This is the mating pin of a leak sensing cable's receptacle, carried by a folded tube and entering a size 16 socket, for which it must be 1.57 mm across. From the tube's front face, the tube runs backward with a 1.8 mm square bore, closed to 1.3 mm and again from 7.7 to 13.3 mm, with spring lances between that fold in to 1 mm from the axis; it is 2.3 mm square outside, and pin and tube must pass a 2.68 mm round guide together. Forward of that face, the socket's hood ends at 1.4 mm and its leaves press at 3.8 mm, the pin may meet the hood 0.7 mm off centre, and its tip must stay within 9 mm so that the housing's keys engage first; it carries 1 mA in damp air, and 80,000 are made a year.

A smooth, round and pointed contact face calls for solid wire. At 80,000 a year, phosphor bronze cold headed in two blows is quick and wastes little. The shape therefore has no undercut or bore.

- **Pin:** 1.57 mm across and 8 mm long. Its full diameter passes the leaves by about 2.2 mm, which gives them a length to wipe.
- **Point:** 1.6 mm long, tapering to 0.2 mm and blended into the shank of the pin, so it finds the hood and spreads the leaves gently.
- **Collar:** 2.5 mm across and 0.7 mm thick. It stops on the tube's face, gives an edge for laser welding, passes the guide and stays clear of the hood.
- **Shank:** 1.75 mm across and 9 mm long. It reaches both closed parts of the tube, so the pin stays straight, and leaves room for the lances to fold.

The pin is gold plated after welding, together with its tube.

The model, in OpenSCAD:

```openscad
// Pin contact.

$fn = 96;

// size 16 pin
PIN_D = 1.57;
PIN_L = 8;
POINT_L = 1.6;
POINT_D = 0.2;

PIN_COLLAR_D = 2.5;
PIN_COLLAR = 0.7;
SHANK_D = 1.75;
SHANK_L = 9;

// Points of the arc that rounds the convex corner b between a and c,
// with the outline running counterclockwise.
function fillet(a, b, c, radius) =
    let (
        start = atan2(b.y - a.y, b.x - a.x),
        end = atan2(c.y - b.y, c.x - b.x),
        setback = radius * tan((end - start) / 2),
        centre = [b.x, b.y]
            - setback * [cos(start), sin(start)]
            + radius * [-sin(start), cos(start)],
        steps = $fn / 4
    )
    [for (i = [0 : steps])
        let (heading = start + (end - start) * i / steps)
        centre + radius * [sin(heading), -cos(heading)]];

// A solid about z from [r, z] corners; a third value is the corner's radius.
module revolved(corners) {
    profile = [for (i = [0 : len(corners) - 1])
        each len(corners[i]) == 3
            ? fillet(corners[i - 1], corners[i], corners[i + 1], corners[i][2])
            : [corners[i]]];
    rotate_extrude()
        polygon(profile);
}

module pin() {
    revolved([
        [0, -SHANK_L],
        [SHANK_D / 2, -SHANK_L, 0.4],
        [SHANK_D / 2, 0],
        [PIN_COLLAR_D / 2, 0, 0.1],
        [PIN_COLLAR_D / 2, PIN_COLLAR, 0.2],
        [PIN_D / 2, PIN_COLLAR],
        [PIN_D / 2, PIN_L - POINT_L, 2],
        [POINT_D / 2, PIN_L, 0.12],
        [0, PIN_L]
    ]);
}

pin();
```
